Fine dust must not slip round the filter of a robot vacuum. The filter sits in a plastic frame that clips up into the bin's lid, and owners take it out to clean it. A seal is needed between frame and lid, 150,000 a year.

- Recess in the lid: 104 × 51.4 mm at its mouth, 103.7 × 51.1 mm at its end, corner radius 1.5 mm. It ends at a shoulder 1.65 mm wide that runs all round.
- Frame: fits the recess with 0.12 mm of play; its rim is 1.7 mm wide.
- Filter pack inside the frame: pressed in, flush with the rim, with a border of its own 1.2 mm wide.
- Distance from rim to shoulder when clipped in: 1.36 mm.
- Pressure difference: up to 2,100 Pa.
- Two small plastic clips hold the frame, so the seal should push with 5 N at most.

The clips are small, so the seal has to be soft. I choose a microcellular polyurethane foam that gives about 10 kPa when squeezed by a third: 2 mm thick, it fills the 1.36 mm gap.

Its outer edge stays 0.25 mm inside the recess's end, so it goes in without folding up the wall. From there to the shoulder's inner edge it is squeezed over 1.4 mm of width. Round a perimeter of some 300 mm that makes 300 × 1.4 × 0.01 = 4.2 N, within the limit.

I make the strip 3 mm wide, more than the shoulder needs. The rest reaches inward over the joint between frame and filter pack, and a wider strip is easier to handle. It does not seal that joint: the shoulder ends some 0.2 mm short of it, so nothing presses the foam down there, and the pack's press fit in the frame must keep the dust out.

It is die cut as one closed frame, 103.2 by 50.6 mm outside, with no joint to leak. Adhesive on one face keeps it in the lid when the filter comes out.

CAD program (FreeCAD, mm):

```python
"""Filter gasket. Seals the frame's rim against the shoulder in the lid."""

import FreeCAD as App
import Part
from FreeCAD import Vector

WALL = 2.4
BIN_FRONT_Y = -54.2
FILTER = (-52, 52, -108, -58)
GASKET_T = 2


def oblong(x0, x1, y0, y1, r):
    corners = [(x1 - r, y1 - r, 0), (x0 + r, y1 - r, 90), (x0 + r, y0 + r, 180), (x1 - r, y0 + r, 270)]
    arcs = [Part.makeCircle(r, Vector(x, y, 0), Vector(0, 0, 1), a, a + 90) for x, y, a in corners]
    edges = []
    for arc, following in zip(arcs, arcs[1:] + arcs[:1]):
        edges += [arc, Part.makeLine(arc.Vertexes[-1].Point, following.Vertexes[0].Point)]
    return Part.Face(Part.Wire(edges))


FILTER_GASKET = (0.4, 3.4)  # how far its outer and inner edges lie inside the mouth of the lid's recess


def filter_box(inset):
    x0, x1, y0, _ = FILTER
    return x0 + inset, x1 - inset, y0 + inset, BIN_FRONT_Y - WALL - inset


def filter_radius(inset):
    return max(1.5 - inset, 0.5)


def filter_plan(inset):
    return oblong(*filter_box(inset), filter_radius(inset))


outer, inner = [filter_plan(inset).extrude(Vector(0, 0, GASKET_T)) for inset in FILTER_GASKET]

result = outer.cut(inner)
Part.show(result)
```
